Two support legs steady a spraying machine, and each slides up and down in a guide on the frame. The leg is 100 mm square, and 1.5 mm wear strips on all four sides, 600 mm long from 5 mm below its top, make it 103 mm there. Heights count from the floor: the leg's top stands at 1,675 mm when raised and at 925 mm when fully down, with its foot then 150 mm below floor level. A cylinder inside the leg hangs from a plate that must sit at 1,700 mm, and pushes with up to 78 kN. Two frame webs meet the guide between 790 and 1,150 mm. A 20 mm thick collar is welded round it from 655 to 675 mm. Allow for 6 kN sideways at the foot, grit and water. Yearly need: 40.

A standard 120 × 120 × 8 hollow section has a 104 mm bore, which leaves 0.5 mm a side round the strips. That is the nominal bore: the outside may be 0.8%, or 1 mm, off size, and the section's weld seam stands proud inside, where it would jam the leg. So I order it with the inner seam removed, saw it to length and weld it to the webs; then I measure the bore and choose the strips' thickness to leave 0.5 mm a side. S355 is the usual grade for such a section.

The top is fixed at 1,700 mm. I end the guide at 650 mm, which makes it 1,050 mm long. With the leg fully down, 270 mm of its strips still bear inside; a guide that ended at the webs would hold only 130 mm.

The cylinder pulls the guide upward from the webs: 78 kN on 3,420 mm² is 23 MPa. Sideways, 6 kN acts 940 mm below the webs' lower edge, at most 5.6 kN·m on 117 cm³, or 48 MPa. Both leave room for knocks in a tunnel. With the leg fully down, its strips also press on the guide's mouth with 6 × 1,070 / 270 = 24 kN; the collar keeps the mouth from spreading.

The model, in CadQuery:

```python
"""Leg guide."""

import cadquery as cq

# an EN 10219 hollow section
WIDTH = 120
HEIGHT = 120
WALL = 8
START = 650
END = 1700


def hollow_section(width, height, wall, start, end):
    outer = (
        cq.Workplane("XY", origin=(0, 0, start))
        .rect(width, height)
        .extrude(end - start)
        .edges("|Z")
        .fillet(2 * wall)
    )
    inner = (
        cq.Workplane("XY", origin=(0, 0, start))
        .rect(width - 2 * wall, height - 2 * wall)
        .extrude(end - start)
        .edges("|Z")
        .fillet(wall)
    )
    return outer.cut(inner)


def make_leg_guide():
    # One for each leg; Z counts from the floor
    return hollow_section(WIDTH, HEIGHT, WALL, START, END)


result = make_leg_guide()
```
